- Pivot for one of the swinging blades under a mower's cutting disc, which turns at 2,600 rpm.
- Datum: the disc's underside, on the pivot's axis; up positive, mm.
- Disc: brass insert M4 × 6, 5 across outside, flush with the underside; the hole behind it is open to z 8.
- Blade: 0.75 thick, hole 5.3, weighs 3 g. It must swing freely with 0.5 to 1 of end play, even when the screw is tight.
- Steady side pull: 14 N. Stones add blows.
- Owners replace it with a hex key, from below.
- At the lowest setting the blades pass 20 above the ground, so little should hang below them.
- Wet grass and sap. 90,000 a year.

To be tight and yet let the blade swing, the screw needs a shoulder that seats on the insert. It is 5 mm across, 0.3 mm smaller than the blade's hole, and 1.5 mm long, which leaves the 0.75 mm blade 0.75 mm of end play.

At 90,000 a year, cold heading forms head and shoulder without chips, and the thread is rolled. Boron bolt steel 23MnB4 heads well and then hardens; zinc plating protects it.

The head is 9 mm across, so the blade can't slip over it, and only 2.6 mm high with a bevelled edge, to drag little in the grass. Its socket takes a 3 mm key, 2 mm deep.

A relief, 3.1 mm across and 1.2 mm long, lets the shoulder seat fully. There the 14 N pull, at most 1.1 mm away, gives only 5 MPa, which leaves the strength for stones. The M4 thread then engages 4.8 mm of the insert.

The blows of stones could work the screw loose, and a loose screw would throw its blade. So the thread has a locking patch, which must lie within those 4.8 mm to grip. The solid doesn't show it, so the order for the screws must name it.

The part in build123d (millimetres):

```python
"""Blade screw. M4, with a shoulder on which the blade swings.
z = 0 is the head's upper face; the disc's underside, the brief's datum, lies at DISC_Z."""

from build123d import *

DISC_Z = 1.5


def turned(points, at=(0, 0), mode=Mode.ADD):
    """A profile of r, z revolved about an upright axis."""
    with BuildSketch(Plane(origin=(*at, 0), x_dir=(1, 0, 0), z_dir=(0, -1, 0)), mode=Mode.PRIVATE) as profile:
        Polygon(*points, align=None)
    return revolve(profile.sketch, Axis((*at, 0), (0, 0, 1)), mode=mode)


BLADE_SCREW_HEAD = [(0, -2.6), (3.4, -2.6), (4.5, -1.6), (4.5, 0), (2.5, 0), (2.5, DISC_Z)]
BLADE_SCREW_RELIEF = 3.1
BLADE_SCREW_THREAD = DISC_Z + 1.2
BLADE_SCREW_TIP = DISC_Z + 6.5
BLADE_SCREW_KEY = (3, 2)

with BuildPart() as screw:
    turned([*BLADE_SCREW_HEAD, (BLADE_SCREW_RELIEF / 2, DISC_Z), (BLADE_SCREW_RELIEF / 2, BLADE_SCREW_THREAD), (2, BLADE_SCREW_THREAD),
            (2, BLADE_SCREW_TIP), (0, BLADE_SCREW_TIP)])
    with BuildSketch(Plane.XY.offset(BLADE_SCREW_HEAD[0][1])):
        RegularPolygon(BLADE_SCREW_KEY[0] / 2, 6, major_radius=False)
    extrude(amount=BLADE_SCREW_KEY[1], mode=Mode.SUBTRACT)

result = screw.part
```
